Each wheel of a garden cart comes with its own short axle, which the customer slides into a cross tube and clamps by hand. Measure from the tube's end face, positive outboard. The tube's bore is 12.6 mm and is free for 65 mm inward. An M8 clamp screw with a 6.4 mm flat tip presses on the axle at -15 mm. A screw that has slackened by half a turn must not let the wheel go.

The hub has a 12.25 mm bore and fills +76 to +105.5 mm. It turns on the axle, with a 2.5 mm washer outboard of it. A cap closes the space at +115.2 mm. Two rings with 12.1 mm bores will be welded on, one against the tube and one inboard of the hub.

The wheel carries 125 N at +95 mm. Make 40,000 a year.

Bar of 12 mm suits both bores. It is S355, because two rings are welded on, and it is sawn, turned and coated. At 158.7 mm long it reaches 45 mm into the tube and ends 1.5 mm short of the cap.

Under the clamp screw is a groove turned to 10 mm diameter, with a 7 mm flat floor for the 6.4 mm tip. Half a turn of M8 is 0.63 mm, less than the groove's 1 mm depth, so a slack screw still catches. The groove is also the weakest section. At the screw the upright load's moment is at most 125 N x 110 mm = 13.8 Nm: 13,800 / 98 mm³ = 141 N/mm², well below 355.

Outboard, a 1.3 mm groove takes a DIN 6799 clip of size 10. It leaves 0.4 mm between hub and washer, and 4 mm of bar beyond it. Chamfers of 1 mm ease both ends into their bores.

The part in OpenSCAD (millimetres):

```openscad
// Stub axle; z = 0 is its inner end, 45 mm inside the tube's end face, and +z is outboard.

$fn = 96;

WHEEL_X = 165;
BOSS_OUT = 10.5;
AXLE_L = 140;
STUB_D = 12;
STUB_IN = 45;
STUB_CHAMFER = 1;
END_PLAY = 0.4;
WASHER_T = 2.5;
CLIP_D = 10;
CLIP_GROOVE = 1.3;
CLIP_LAND = 4;
STUB_X = AXLE_L / 2 - STUB_IN;
WASHER_X = WHEEL_X + BOSS_OUT + END_PLAY;
CLIP_AT = WASHER_X + WASHER_T - STUB_X;
STUB_L = CLIP_AT + CLIP_GROOVE + CLIP_LAND;
CLAMP_X = 55;
// the screw's tip stands in this groove, so that a slack screw still keeps the wheel on
CATCH_D = 10;
CATCH_W = 12;
CATCH_R = 2.5;

module stub() {
    rotate_extrude()
        polygon([
            [0, 0],
            [STUB_D / 2 - STUB_CHAMFER, 0],
            [STUB_D / 2, STUB_CHAMFER],
            [STUB_D / 2, STUB_L - STUB_CHAMFER],
            [STUB_D / 2 - STUB_CHAMFER, STUB_L],
            [0, STUB_L]
        ]);
}

module clip_groove() {
    rotate_extrude()
        translate([CLIP_D / 2, CLIP_AT])
            square([STUB_D - CLIP_D / 2, CLIP_GROOVE]);
}

module catch_profile() {
    translate([CATCH_D / 2 + STUB_D / 2, CLAMP_X - STUB_X])
        offset(r = CATCH_R)
            offset(delta = -CATCH_R)
                square([STUB_D, CATCH_W], center = true);
}

module catch_groove() {
    rotate_extrude()
        catch_profile();
}

difference() {
    stub();
    clip_groove();
    catch_groove();
}
```
